The flat end of a plastic clamping screw, 11 mm across, turns against the painted or moulded back of a monitor and presses with up to 90 N for months. Something between the two has to protect the monitor and keep the screw from creeping loose. It is glued to the screw's end and travels with it through a threaded hole of 12.4 mm bore, may take up to 2 mm of the clamp's opening, and is needed 200 times a year.

It has to be soft, grip well and keep its thickness under a steady load. Nitrile rubber does that, and a plain disc can be cut from sheet on a laser with no die. Ordinary nitrile can stain paint and plastic over months of contact, so the sheet must be a non-staining grade.

I use the whole 11 mm face of the screw. That spreads 90 N over 95 mm², about 0.95 MPa, and still leaves 0.7 mm all round in the bore. A thickness of 1 mm covers the roughness of a textured back and spends only half of the opening allowed. A thicker disc would shear more as the screw turns.

The model, in build123d:

```python
"""Screw pad."""

from build123d import *

TIP_D = 11
PAD_T = 1  # the tip's face is a disc of nitrile rubber
ABOVE = (Align.CENTER, Align.CENTER, Align.MIN)

with BuildPart() as pad:
    Cylinder(TIP_D / 2, PAD_T, align=ABOVE)

result = pad.part
```
